This is the plate between the coupling and the welded stem of a steam-sterilised burr holder, 50 a year. On one side it meets a stainless collar of 60 mm diameter with a 40 mm bore and three M4 screws on a 50 mm circle; the joint is sealed with epoxy. On the other side a stem 14 mm thick is welded on, placed by two 3 mm dowels 6 and 14 mm off the axis along the stem's width, both in line with one of the screws and on its side. The surgeon's push of 60 N acts 63 mm beyond that face. The coupling's inside must not gain any closed pocket in which water could stay. Every gram here hangs at the far end of the arm.

The push bends the plate with 60 × 0.063 = 3.8 N·m, which is little. Welding and steam decide the material: 304 stainless welds cleanly and stands the steam. The plate is turned from bar.

It is 62 mm across and 10 mm thick between collar and stem. A 39.9 mm spigot, 2 mm high, centres it in the collar's bore. Three M4 threads, 6.2 mm deep, stop short of the outer face, so that face stays closed.

A 34 mm recess from the collar's side takes out about 50 g (π/4 × 34² × 7 mm³ of steel) and leaves a 5 mm floor under the weld. It is open to the collar's bore, so no water is shut in. The two 3 mm dowel holes are blind: if they went right through this floor, water could creep from the recess past the dowels into the gap between plate and stem, which the weld closes on the outside, and stay there. They are 3.5 mm deep from the stem's side, with a flat bottom. That takes the 3 mm by which the dowels reach in, and leaves 1.5 mm of closed floor. The dowels hold the stem in place while it is welded.

The part in CadQuery (millimetres):

```python
"""Tool flange. Z runs along the coupling toward the stem, from the arm's last axis: the collar's face is at 167, the stem's at 177."""

import cadquery as cq

PITCH = {4: 0.7}
LEAD_IN = 0.5
WIDE_SLIP = 0.1
SMALL_PIN_D = 3
COLLAR_END = 167
COLLAR_BORE = 40
COLLAR_BOLT_R = 25
FLANGE_D = 62
FLANGE_END = 177
FLANGE_HOLLOW = 34
FLANGE_FLOOR = 5
STEM_FOOT_PINS = (6, 14)  # dowels place its ends for welding


def tapped(body, plane, m, depth):
    for d, deep in ((m, depth), (m - PITCH[m], depth + 2 * PITCH[m])):
        body = body.cut(plane.polarArray(COLLAR_BOLT_R, 90, 360, 3).circle(d / 2).extrude(deep, combine=False))
    return body


pilot = (
    cq.Workplane("XY", origin=(0, 0, COLLAR_END - 2))
    .circle((COLLAR_BORE - WIDE_SLIP) / 2)
    .extrude(2)
    .faces("<Z")
    .edges()
    .chamfer(LEAD_IN)
)

flange = (
    cq.Workplane("XY", origin=(0, 0, COLLAR_END))
    .circle(FLANGE_D / 2)
    .extrude(FLANGE_END - COLLAR_END)
    .faces("<Z")
    .edges()
    .chamfer(LEAD_IN)
    .faces(">Z")
    .edges()
    .chamfer(1.5)
    .union(pilot)
)

flange = tapped(flange, cq.Workplane("XY", origin=(0, 0, COLLAR_END)), 4, 6.2)

hollow = (
    cq.Workplane("XY", origin=(0, 0, COLLAR_END - 2))
    .circle(FLANGE_HOLLOW / 2)
    .extrude(FLANGE_END - FLANGE_FLOOR - (COLLAR_END - 2))
)
flange = flange.cut(hollow)

# blind and flat-bottomed: no water gets under the stem
pins = (
    cq.Workplane("XY", origin=(0, 0, FLANGE_END))
    .pushPoints([(0, y) for y in STEM_FOOT_PINS])
    .circle(SMALL_PIN_D / 2)
    .extrude(-3.5)
)
result = flange.cut(pins)
```
